- Job: a fixed fin on the port flank of a swimming robot fish, to steady it in roll and pitch.
- Datum: x forward from the tail axis, z up from the middle of the stern, y to port from the middle plane.
- Mates with the flank, a curved skin 2.5 mm thick. At z = -35 its surface lies at about y = 48 (x = 85), 57 (x = 180) and 60 (x = 280).
- Holes in the skin at those three places: a round one of 6.3 mm at x = 180, and slots of 8.5 x 6.3 mm, long along the hull, at 85 and 280.
- The skin has a glued joint at x = 129, so hole spacing varies a little.
- The fish must stay within 175 mm of its middle plane.
- Load: about 5 N of water across the fin at 1 m/s, and knocks against a quay.
- Fresh and sea water, flooded behind the skin, sunlight.
- 20 a year.

The root has to follow a doubly curved flank, and 20 a year don't pay for a mould, so I sinter the fin in PA12, lying flat, and paint it. The hull's own shape is cut out of the root with 0.1 mm left for adhesive.

Three 6 mm pegs reach 4 mm in from the skin's surface, right through the 2.5 mm wall. The middle one fits the round hole and places the fin. The outer two have 1.25 mm of room each way along the hull, so the spread of the glued joint can't stop the fin from seating, while the slots' width still holds it level.

The fin is about 290 mm long, crosses the joint and stands about 43 mm out of the flank. It is about 6 mm thick behind its rounded edge and thickens towards the root, where the 5 N bends it most and the glue needs area. The upper face has four ray grooves, 1.4 mm wide and 0.6 mm deep.

CAD program (build123d, mm):

```python
"""Port fin."""

import functools
import math
from bisect import bisect
from build123d import *

HULL = [  # x, bottom, top, half width
    (-30, 0, 0, 0), (-18, -21, 21, 19), (0, -39, 40, 30), (20, -53, 55, 39), (50, -68, 71, 47), (90, -82, 84, 53),
    (130, -93, 91, 56), (200, -106, 96, 60), (300, -113, 96, 62), (400, -116, 93, 62), (480, -118, 87, 60),
    (580, -115, 69, 55), (650, -108, 54, 48), (700, -101, 42, 41), (750, -87, 24, 30), (780, -67, 1, 18), (796, -33, -33, 0)]
FULLNESS = 2.2  # of the sections; 2 is an ellipse
SIDE_FIN_Z = -35
SIDE_FIN = [(36, 57), (74, 71), (126, 85), (165, 93), (203, 99), (241, 103), (262, 103), (273, 99), (281, 89), (293, 77), (312, 66), (336, 59)]  # x, y of its edge
SIDE_RAYS = [[(42, 45), (178, 61), (294, 69)], [(42, 48), (178, 68), (283, 80)], [(42, 51), (178, 76), (274, 90)], [(56, 59), (178, 85), (260, 98)]]
SIDE_FIN_PEGS = (85, 180, 280)
PEG_D = 6
RAY_W, RAY_DEPTH = 1.4, 0.6


def between(keys, rows, key):
    """The row at key, on a smooth curve through the rows."""
    k = min(max(bisect(keys, key) - 1, 0), len(keys) - 2)

    def slopes(i):
        a, b = max(i - 1, 0), min(i + 1, len(keys) - 1)
        before, after = [[(v - u) / (keys[q] - keys[p]) for u, v in zip(rows[p], rows[q])] for p, q in ((a, a + 1), (b - 1, b))]
        w = (keys[b] - keys[i]) / (keys[b] - keys[a])
        return [u * w + v * (1 - w) for u, v in zip(before, after)]

    h = keys[k + 1] - keys[k]
    t = (key - keys[k]) / h
    return [(1 + 2 * t) * (1 - t) ** 2 * a + t * (1 - t) ** 2 * h * p + t * t * (3 - 2 * t) * b + t * t * (t - 1) * h * q
            for a, b, p, q in zip(rows[k], rows[k + 1], slopes(k), slopes(k + 1))]


def along(rows, count):
    """So many rows at even steps along the curve that the first two columns draw."""
    keys = [0]
    for a, b in zip(rows, rows[1:]):
        keys.append(keys[-1] + math.dist(a[:2], b[:2]))
    return [between(keys, rows, keys[-1] * k / (count - 1)) for k in range(count)]


def hull_row(x, wall=0):
    """Bottom, top and half width at x, so far inside the skin. The rows are spaced by an angle, which rounds both ends."""
    def sizes(at):
        angle = lambda v: math.acos(max(min(1 - 2 * (v - HULL[0][0]) / (HULL[-1][0] - HULL[0][0]), 1), -1))
        return between([angle(r[0]) for r in HULL], [r[1:] for r in HULL], angle(at))

    if not wall:
        return sizes(x)
    near = [(sizes(x + wall * math.sin(k * math.pi / 24)), wall * math.cos(k * math.pi / 24)) for k in range(-12, 13)]
    return max(s[0] + w for s, w in near), min(s[1] - w for s, w in near), min(s[2] - w for s, w in near)


def hull_y(x, z, wall=0):
    bottom, top, half = hull_row(x, wall)
    return half * max(1 - abs((2 * z - top - bottom) / (top - bottom)) ** FULLNESS, 0) ** (1 / FULLNESS)


def oval(centre, long, wide, n, whole):
    """A full oval about centre with the half axes long and wide (vectors), or its half on the side of wide."""
    turns = [k * math.pi / 10 for k in range(11)]
    reach = [(abs(math.cos(t)) ** n + abs(math.sin(t)) ** n) ** (-1 / n) for t in turns]
    halves = [Edge.make_spline([centre + long * r * math.cos(t) + side * r * math.sin(t) for t, r in zip(turns, reach)], [side, -side], parameters=turns, scale=False) for side in (wide, -wide)]
    return Wire([halves[0], halves[1] if whole else Edge.make_line(centre - long, centre + long)])


@functools.cache
def hull_body(wall=0, whole=False):
    """The starboard half of the hull, or the whole, so far inside the skin."""
    first, last = HULL[0][0] + wall + 0.1, HULL[-1][0] - wall - 0.1
    start = math.acos(1 - 0.2 / (last - first + 0.2))
    angles = [start + (math.pi - 2 * start) * (k / 35 - 0.08 * math.sin(2 * math.pi * k / 35)) for k in range(36)]
    sections = []
    for x in ((first + last) / 2 - (last - first + 0.2) / 2 * math.cos(a) for a in angles):
        bottom, top, half = hull_row(x, wall)
        sections.append(oval(Vector(x, 0, (top + bottom) / 2), Vector(0, 0, (top - bottom) / 2), Vector(0, -half, 0), FULLNESS, whole))
    return Solid.make_loft(sections)


def blade_side(root, out, across, height, edge, flare, sunk):
    """One face of a fin in section: a round edge, a flank, and a flare into the hull. Gives its two curves and where they end."""
    r, point = min(edge, height / 3), lambda a, o: root + across * a + out * o
    fade = height / (height + 12)
    nose = Edge.make_bezier(point(0, height), point(0.6 * edge, height), point(edge, height - 0.4 * r), point(edge, height - r))
    flank = Edge.make_bezier(point(edge, height - r), point(edge, 0.4 * height), point(edge + 2, 0.05 * height), point(edge + 3, -0.1 * sunk * fade), point(flare, -sunk))
    return [nose, flank], point(flare, -sunk)


def side_fin_body():
    sections = []
    for x, y in along(SIDE_FIN, 32):
        root = Vector(x, 3 - hull_y(x, SIDE_FIN_Z), SIDE_FIN_Z)
        falls_away = 1.3 * (hull_y(x, SIDE_FIN_Z) - hull_y(x, SIDE_FIN_Z - 15))
        (upper, top), (lower, bottom) = [blade_side(root, Vector(0, -1, 0), Vector(0, 0, way), y + root.Y, 3, 15, sunk) for way, sunk in ((1, 2), (-1, 2 + falls_away))]
        sections.append(Wire([*upper, *Wire.make_polygon([top, (x, -12, top.Z), (x, -12, bottom.Z), bottom], close=False).edges(), *lower]))
    return Solid.make_loft(sections)


def rayed(fin, rays, plane, depth):
    """The fin with its ray grooves in the face that looks along the plane's normal."""
    with BuildSketch(plane) as lines:
        for ray in rays:
            SlotArc(Edge.make_three_point_arc(*ray), RAY_W)
    bars = [Solid.extrude(face, plane.z_dir * depth) for face in lines.sketch.faces()]
    return fin.cut(*[bar.cut(fin.translate(plane.z_dir * -RAY_DEPTH)) for bar in bars])


def rod(d, start, end):
    return Solid.make_cylinder(d / 2, (Vector(end) - Vector(start)).length, Plane(start, z_dir=Vector(end) - Vector(start)))


@functools.cache
def make_starboard_fin():
    with BuildPart() as p:
        add(rayed(side_fin_body(), [[(x, -y) for x, y in ray] for ray in SIDE_RAYS], Plane.XY.offset(SIDE_FIN_Z), 12))
        add(hull_body(0, True).translate((0, -0.1, 0)), mode=Mode.SUBTRACT)
        add([rod(PEG_D, (x, 4 - hull_y(x, SIDE_FIN_Z), SIDE_FIN_Z), (x, -4 - hull_y(x, SIDE_FIN_Z), SIDE_FIN_Z)) for x in SIDE_FIN_PEGS])
    return p.part


with BuildPart() as p:
    add(make_starboard_fin().mirror(Plane.XZ))

result = p.part
```
